The paint outlet of an air spray gun, which also clamps the baffle and carries the air cap. Sizes are in mm, measured forward from the body's face.

- Body: M12 × 1 thread, 9.1 deep; behind it a 90° countersink, 10.6 across at -10.6, where paint arrives. Air round the thread must not reach the paint.
- Baffle: front face at 9, bore 12.1, with a 21 recess full of atomising air that must pass forward. It lies on a soft gasket, which gives by 0.4 as the tip goes home.
- Air cap: 45° inner cone, 19 across at 13 and 17 at 14, which must seal and centre here. Its cavity is 17 across to 19.8, then narrows at 118° to a 4 hole. Its face is at 24.8; the outlet should end 0.3 to 0.7 beyond.
- Needle: 3 rod. Its 60° shutting land runs from 2.2 across at 23.1 to 1.35 at 23.8, pressed home with 17 N.
- Paints, gun wash; removed by spanner for cleaning.
- 10,000 a year.

Everything here depends on one axis: needle seat, outlet, spout and cap cone. So the tip is one turned piece, in stainless steel 303, passivated, which stands up to water-based paint and gun wash.

At the back a 45° nose seals in the body's countersink, behind the thread, and keeps air out of the paint. The 23 mm flange bears on the baffle outside its 21 mm recess. Eight 1.8 mm holes through the flange pass 20 mm² of air. The flange's front is the 45° cone for the cap.

Inside, an 8.1 mm bore runs into a 60° cone that matches the needle's land. It ends in a 1.4 mm outlet, just wider than the land's small end. The 3 mm spout leaves a 0.5 mm air gap in the cap's hole and ends at 25.3 mm, 0.5 mm proud. Flats 11 mm across take the spanner and leave 1.45 mm of wall over the bore.

The model, in CadQuery:

```python
"""Fluid tip."""

from math import cos, radians, tan
import cadquery as cq


def taper(wide, narrow, angle):
    """The length of a cone with this half angle between two diameters."""
    return (wide - narrow) / 2 / tan(radians(angle))


POINT = tan(radians(31)) / 2  # length of a drill's point per diameter
CONE = 30  # half angle of the needle's seat
PAINT_SEAT_D, PAINT_SEAT_X = 10.6, 10.6  # the fluid tip's nose seals here, behind its thread
BAFFLE_T = 9
TIP_END, TIP_HOLE, TIP_SPOUT, TIP_THROAT, TIP_AF, TIP_FLANGE = 25.3, 1.4, 3, 7.6, 11, 14
TIP_SEAT = 23.8  # the coned seat ends just behind the outlet
TIP_THREAD = (12, 1, -8.4, 1)
TIP_REAR = [*[(d, (d - PAINT_SEAT_D) / 2 - PAINT_SEAT_X) for d in (8.4, PAINT_SEAT_D)], (PAINT_SEAT_D, TIP_THREAD[2]), (12, TIP_THREAD[2] + 0.7), (12, BAFFLE_T), (23, BAFFLE_T)]
TIP_FRONT = [(23, 11), (17, TIP_FLANGE), (12.4, TIP_FLANGE), (12.4, 18.8), (TIP_SPOUT, 23.3), (TIP_SPOUT, TIP_END)]
TIP_BORE_D = 8.1
TIP_BORE_END = TIP_SEAT - taper(TIP_THROAT, TIP_HOLE, CONE)
TIP_AIR_HOLES, TIP_AIR_D, TIP_AIR_R = 8, 1.8, 7.3


def spin(profile):
    """Revolves a profile, closed along its axis."""
    points = [(0, profile[0][1]), *[(d / 2, z) for d, z in profile if d], (0, profile[-1][1])]
    return cq.Workplane("XZ").polyline(points).close().revolve(360, (0, 0), (0, 1))


def bore(d, point):
    """The room of a pointed hole from the rear of the tip."""
    return spin([(d, TIP_REAR[0][1]), (d, TIP_BORE_END), (0, TIP_BORE_END + point)])


flats = (
    cq.Workplane("XY", origin=(0, 0, TIP_FLANGE))
    .circle(TIP_AF)
    .polygon(6, TIP_AF / cos(radians(30)))
    .extrude(TIP_END - TIP_FLANGE)
)

air_holes = (
    cq.Workplane("XY", origin=(0, 0, TIP_FLANGE))
    .polarArray(TIP_AIR_R, 0, 360, TIP_AIR_HOLES)
    .circle(TIP_AIR_D / 2)
    .extrude(BAFFLE_T - TIP_FLANGE)
)

result = (
    spin(TIP_REAR + TIP_FRONT)
    .cut(flats)
    .cut(bore(TIP_BORE_D, TIP_BORE_D * POINT))
    .cut(bore(TIP_THROAT, taper(TIP_THROAT, 0, CONE)))
    .faces(">Z")
    .workplane(origin=(0, 0, TIP_END))
    .hole(TIP_HOLE)
    .cut(air_holes)
)
```
